One end of a differential's cage has to be closed, opposite the gear that drives it. Two cage bars meet this piece. Their ends measure 26 mm across and 12.7 mm radially, centred 32.55 mm on either side of the axis. A 15 mm half shaft passes through the middle in a dry bush of 20 mm outside and 6 mm length, whose 24 mm flange takes the thrust of a bevel gear, up to 0.7 kN. The cage passes on up to 90 N m and turns slowly, without lubricant, at 462 °C. A moving plate comes to within 42 mm of the axis, and the next bearing block stands 16 mm beyond the bars' ends. The cage must come apart for service. Yearly need: two.

A disc is enough, and its diameter follows from the bars. Their outer corners lie at √(38.9² + 13²) = 41 mm, so 82 mm just covers them and still leaves 1 mm to the moving plate.

It is laser-cut from 9.53 mm titanium grade 2, then drilled and reamed. That is more than the bush's 6 mm, and with low screw heads it stays inside the 16 mm.

Each bar gets two M5 screws, 8 mm either side of its middle, with a 6 mm dowel between them. The screws share the gear's thrust, 0.7 kN / 4 = 175 N each. The dowels keep the bars square and the bush in line, so that doesn't depend on the screws' 5.5 mm clearance holes. They are pressed into the bars only, and the disc's holes for them are reamed to 6.02 mm, so with the screws out the disc can be drawn off its dowels for service. Holes of 5.97 mm, 0.03 mm smaller than the dowels, would be a press fit here too and hold it fast.

The part in FreeCAD (millimetres):

```python
"""Cage end."""

import FreeCAD as App
import Part
from FreeCAD import Vector

WHEEL_T = 6.35
END_T = 9.53
BLOCK = 12.7
PRESS = 0.03
SLIP = 0.02
FLOAT = 0.2
SHAFT_D = 12
QUILL_D = 15
DRILL_D = 5
CLEAR = {3: 3.4, 4: 4.5, 5: 5.5}
BUSHES = {"Bush 40": (40, 46, WHEEL_T, 52, 2), "Bush 25": (25, 35, 15, 42, 3), "Bush 15": (15, 20, 6, 24, 2), "Bush 12": (12, 16, 8, 20, 2),
          "Bush 9": (9, 12, 6, 16, 2), "Short bush 9": (9, 12, 3, 16, 2), "Bush 5": (5, 8, 6, 10, 1.5), "Sleeve bush": (12, 16, 23.8, 16, 0),
          "Drive bush 12": (12, 16, 8, 20, 2), "Drive bush 9": (9, 12, 6, 16, 2), "Thrust bush": (28, 35, 15, 42, 3)}
SEAT = {bore: outside - PRESS for bore, outside, *_ in BUSHES.values()}
LIP = BUSHES["Bush 12"][4]
MITRES = {"Line mitre": (2, 20, SHAFT_D + SLIP, 28, 32, (4, 27.5)), "Side gear": (2, 20, QUILL_D + SLIP, 30, 32, (5, 27.5)), "Planet gear": (2, 20, SEAT[9], 30, 24, None),
          "Wrist mitre": (1, 26, SHAFT_D - PRESS, 20, 16, None), "Drill mitre": (1, 14, DRILL_D - PRESS, 10, 8.6, None), "Pinned mitre": (1, 14, DRILL_D + SLIP, 10, 14, (2, 11.5))}
BAR_R = MITRES["Planet gear"][4] + FLOAT + LIP
CAGE_D = 82
CAGE_SCREWS = [(sx * (BAR_R + BLOCK / 2), sy * 8) for sx in (-1, 1) for sy in (-1, 1)]
CAGE_DOWELS = [(s * (BAR_R + BLOCK / 2), 0) for s in (-1, 1)]


def holes(d, places):
    return [Part.makeCylinder(d / 2, END_T + 2, Vector(x, y, -1)) for x, y in places]


part = Part.makeCylinder(CAGE_D / 2, END_T)
part = part.cut(holes(SEAT[15], [(0, 0)]))
part = part.cut(holes(CLEAR[5], CAGE_SCREWS))
part = part.cut(holes(6 + SLIP, CAGE_DOWELS))  # the dowels are pressed into the bars only, so the disc comes off

result = part
Part.show(result)
```
